Top of a bench instrument's base, hinged for service. Datum: its top face at mid-width; y runs rearward, z up.
- Base: 348 mm wide outside and 345 mm inside, from y = -286 to 166. Its side walls carry the plate and slope down at 22° ahead of y = -179.
- Sixteen stations, 0.2 kg each, 4 x 4 at 80 mm, centred on y = -6. From each centre: 4-40 screws at (-29, 15) and (29, -15), and a 34 x 12 mm cable grommet at (0, 28.5).
- Hinge pins 4.2 mm, at y = 160, z = -12.5; 8 mm bushes go on them afterwards.
- Screen 165 x 100 mm on the slope, M3 ears 178 x 70 mm apart.
- Side standoffs for a cover at y = ±135, and a 5 mm stay pivot at y = 50 on the right, all at z = -12.5.
- M3 closing screws in front, x = ±140, z = -53.4.
- The base holds mains supplies, so the plate is earthed: M4 stud on its underside at (162, 120).
- 40 mL spilled on top stays out of the base and off the rear sockets.
- 40 a year.

Spills decide the form: one sheet runs from the rear edge to the nose, so no joint between sheets lies in the liquid's way. It is 2 mm DC01, laser-cut, folded and powder-coated, which needs no tool at 40 a year.

Across 345 mm between the walls, a 320 mm strip under 50 N of stations and own weight sags 5 x 50 x 345³ / (384 x 210,000 x 213) = 0.6 mm.

Side skirts 20 mm deep hang 2 mm clear of the walls as drip edges. The rear edge reaches 9 mm past the base, over the sockets, and a 10 mm rim sends liquid to the sides. The stations' 4.2 mm holes take clinch nuts with closed ends. The 4 mm hole takes the earth's clinch stud, which is pressed in before coating; its thread and a 10 mm circle round it on the underside are masked, as powder insulates.

At the hinge, a 4.6 mm throat passes the bare pin and opens into an 8.5 mm seat. Once the 8 mm bush is on, the plate can't unhook. The slope has a 155 x 87 mm window for the screen, with holes for its standoffs.

CAD program (FreeCAD, mm):

```python
"""Mounting plate. z = 0 is the floor under the instrument's feet, so the brief's datum lies at z = 84; x and y are the brief's."""

import math
import FreeCAD as App
import Part
from FreeCAD import Vector

ROWS, PITCH, ARRAY_Y = 4, 80, -6
SLEEVES = [((i - (ROWS - 1) / 2) * PITCH, ARRAY_Y + (j - (ROWS - 1) / 2) * PITCH) for j in range(ROWS) for i in range(ROWS)]
PLATE = 2
CORNER_GAP = 0.6
LID_HOLE = 4
SHIELD_SCREW_Y = (-135, 135)
SHIELD_POST_D = 7.1
NOTCH_W, NOTCH_FLARE = 4.6, 3  # the hook's open slot, which drops over the hinge pin
RUBBER_FOOT_H = 20  # height
FOOT_H, BASE_H = RUBBER_FOOT_H, 64
PLATE_Z = FOOT_H + BASE_H
BASE_W = 356
BASE_L, REAR_Y, KNEE_Y, SLOPE = 463, 175, -183, 22  # length and console
FRONT_Y = REAR_Y - BASE_L
SLOPE_L = (KNEE_Y - FRONT_Y) / math.cos(math.radians(SLOPE))
NOSE_Z = PLATE_Z - SLOPE_L * math.sin(math.radians(SLOPE))
SKIRT, KNEE_RELIEF = 20, 1
RIM_H = 10
CONSOLE = App.Placement(Vector(0, (KNEE_Y + FRONT_Y) / 2, (PLATE_Z + NOSE_Z) / 2), App.Rotation(Vector(1, 0, 0), SLOPE))
LID_SCREWS = [(x, NOSE_Z - 11) for x in (-140, 140)]  # in the nose
PIN_DROP = 12.5
HINGE_Y = 160
HINGE_Z = PLATE_Z - PIN_DROP
HOOK_PLAY = 0.5
KEEPER_SEAT = 8.5
SLOT_L, SLOT_W, SLOT_Y = 34, 12, 28.5  # slot for each station's cable grommet
WINDOW_W, WINDOW_H = 155, 87  # 7 inch screen
SCREEN_EAR_X = 89
SCREEN_EAR_Y = 35
SCREEN_EARS = [(i * SCREEN_EAR_X, j * SCREEN_EAR_Y) for i in (-1, 1) for j in (-1, 1)]
PLATE_STUD = (162, 120)
PROP_PIVOT_Y = 50
PROP_SLOT = 5.5
CLINCH_HOLE = 4.2
STUD_D = 4
MOUNTS = [(-29, 15), (29, -15)]


def folded(points, t, back=0):
    """Section of a sheet whose outside runs counter-clockwise through the points; so many of the first bends turn back."""
    points = [Vector(0, y, z) for y, z in points]
    lefts = [Vector(1, 0, 0).cross(b - a).normalize() for a, b in zip(points, points[1:])]
    sides, starts, ends = [], [], []
    for depth in (0, t):
        edges = []
        last = points[0] + lefts[0] * depth
        starts.append(last)
        for k, corner in enumerate(points[1:-1]):
            radius = -t if k < back else 2 * t  # negative where the centre is outside the sheet
            a, b = lefts[k], lefts[k + 1]
            middle = (a + b).normalize()
            centre = corner + middle * (radius / middle.dot(a))
            reach = depth - radius
            first = centre + a * reach
            edges.append(Part.LineSegment(last, first).toShape())
            last = centre + b * reach
            edges.append(Part.Arc(first, centre + middle * reach, last).toShape())
        end = points[-1] + lefts[-1] * depth
        edges.append(Part.LineSegment(last, end).toShape())
        ends.append(end)
        sides.append(edges)
    outside, inside = sides
    start_cap = Part.LineSegment(*starts).toShape()
    end_cap = Part.LineSegment(*ends).toShape()
    return Part.Face(Part.Wire(outside + [end_cap] + inside[::-1] + [start_cap]))


def bend_zone(t, length):
    """A right-angle bend running along -y; its outer corner is the origin and it lies toward -x and -z."""
    c, d = -2 * t, math.sqrt(0.5)
    outer = Part.Arc(Vector(0, 0, c), Vector(c + 2 * t * d, 0, c + 2 * t * d), Vector(c, 0, 0))
    inner = Part.Arc(Vector(c, 0, c + t), Vector(c + t * d, 0, c + t * d), Vector(c + t, 0, c))
    wire = Part.Wire([
        outer.toShape(),
        Part.LineSegment(Vector(c, 0, 0), Vector(c, 0, c + t)).toShape(),
        inner.toShape(),
        Part.LineSegment(Vector(c + t, 0, c), Vector(0, 0, c)).toShape(),
    ])
    return Part.Face(wire).extrude(Vector(0, -length, 0))


def notch(length, flare):
    """A slot from the origin along x to the sheet's edge, with a flared mouth."""
    half = NOTCH_W / 2
    points = [(0, -half), (length - flare, -half), (length, -half - flare), (length, half + flare), (length - flare, half), (0, half), (0, -half)]
    return Part.Face(Part.makePolygon([Vector(u, v, 0) for u, v in points])).extrude(Vector(0, 0, PLATE))


def slot(spread, width):
    """A round-ended slot along x, centred on the origin; spread is the distance between the end centres."""
    a, r = spread / 2, width / 2
    wire = Part.Wire([
        Part.LineSegment(Vector(-a, -r, 0), Vector(a, -r, 0)).toShape(),
        Part.Arc(Vector(a, -r, 0), Vector(a + r, 0, 0), Vector(a, r, 0)).toShape(),
        Part.LineSegment(Vector(a, r, 0), Vector(-a, r, 0)).toShape(),
        Part.Arc(Vector(-a, r, 0), Vector(-a - r, 0, 0), Vector(-a, -r, 0)).toShape(),
    ])
    return Part.Face(wire).extrude(Vector(0, 0, PLATE))


x, turn = BASE_W / 2, 2 * PLATE
cos, tan = (f(math.radians(SLOPE)) for f in (math.cos, math.tan))
knee = turn * math.tan(math.radians(SLOPE / 2)) + KNEE_RELIEF
nose = turn * math.tan(math.radians(45 - SLOPE / 2))
outline = [(REAR_Y - PLATE, PLATE_Z + RIM_H), (REAR_Y - PLATE, PLATE_Z), (KNEE_Y, PLATE_Z), (FRONT_Y, NOSE_Z), (FRONT_Y, NOSE_Z - SKIRT)]

# side
side_l = REAR_Y - turn - KNEE_Y - knee
top_bend = bend_zone(PLATE, side_l).translated(Vector(x, REAR_Y - turn, PLATE_Z))
top_skirt = Part.makeBox(PLATE, side_l, SKIRT - turn, Vector(x - PLATE, KNEE_Y + knee, PLATE_Z - SKIRT))
start = SLOPE_L / 2 - knee
console_bend = bend_zone(PLATE, SLOPE_L - knee - nose).translated(Vector(x, start, 0)).transformed(CONSOLE.toMatrix())
_, y0, z0 = CONSOLE.multVec(Vector(0, start, -turn))
y1, high = FRONT_Y + PLATE + CORNER_GAP, (SKIRT - turn) / cos
z1 = z0 - (y0 - y1) * tan
corners = [(y0, z0), (y1, z1), (y1, z1 - high), (y0, z0 - high), (y0, z0)]
console_skirt = Part.Face(Part.makePolygon([Vector(x, y, z) for y, z in corners])).extrude(Vector(-PLATE, 0, 0))
side = top_bend.multiFuse([top_skirt, console_bend, console_skirt]).removeSplitter()

cuts = [Part.makeCylinder(SHIELD_POST_D / 2, PLATE, Vector(x - PLATE, y, HINGE_Z), Vector(1, 0, 0)) for y in SHIELD_SCREW_Y]
# hook: the bare pin passes its throat, and the bush fills its seat
hook = notch(REAR_Y - turn - HINGE_Y, NOTCH_FLARE / 2).fuse(slot(2 * HOOK_PLAY, KEEPER_SEAT))
hinge = App.Placement(Vector(x - PLATE, HINGE_Y, HINGE_Z), App.Rotation(Vector(0, 1, 0), Vector(0, 0, 1), Vector(1, 0, 0)))
cuts.append(hook.transformed(hinge.toMatrix()))
for tool in cuts:
    side = side.cut(tool)

# plate
sheet = folded(outline, PLATE, back=1).translated(Vector(turn - x, 0, 0)).extrude(Vector(2 * (x - turn), 0, 0))
# the front flange closes the corners
flange = Part.makeBox(BASE_W, PLATE, SKIRT - nose, Vector(-x, FRONT_Y, NOSE_Z - SKIRT))
plate = sheet.multiFuse([side, side.mirror(Vector(0, 0, 0), Vector(1, 0, 0)), flange]).removeSplitter()

holes = [Part.makeCylinder(LID_HOLE / 2, PLATE, Vector(u, FRONT_Y, z), Vector(0, 1, 0)) for u, z in LID_SCREWS]
holes.append(Part.makeCylinder(PROP_SLOT / 2, PLATE, Vector(x - PLATE, PROP_PIVOT_Y, HINGE_Z), Vector(1, 0, 0)))

bottom = PLATE_Z - PLATE
for u, v in SLEEVES:
    for i, j in MOUNTS:
        holes.append(Part.makeCylinder(CLINCH_HOLE / 2, PLATE, Vector(u + i, v + j, bottom)))
    holes.append(slot(SLOT_L - SLOT_W, SLOT_W).translated(Vector(u, v + SLOT_Y, bottom)))
holes.append(Part.makeCylinder(STUD_D / 2, PLATE, Vector(*PLATE_STUD, bottom)))

window = Part.makeBox(WINDOW_W, WINDOW_H, PLATE, Vector(-WINDOW_W / 2, -WINDOW_H / 2, -PLATE))
window = window.makeFillet(2, [e for e in window.Edges if e.BoundBox.ZLength > PLATE / 2])
holes.append(window.transformed(CONSOLE.toMatrix()))
for u, v in SCREEN_EARS:
    ear = Part.makeCylinder(CLINCH_HOLE / 2, PLATE, Vector(u, v, -PLATE))
    holes.append(ear.transformed(CONSOLE.toMatrix()))

result = plate.cut(Part.makeCompound(holes))
Part.show(result)
```
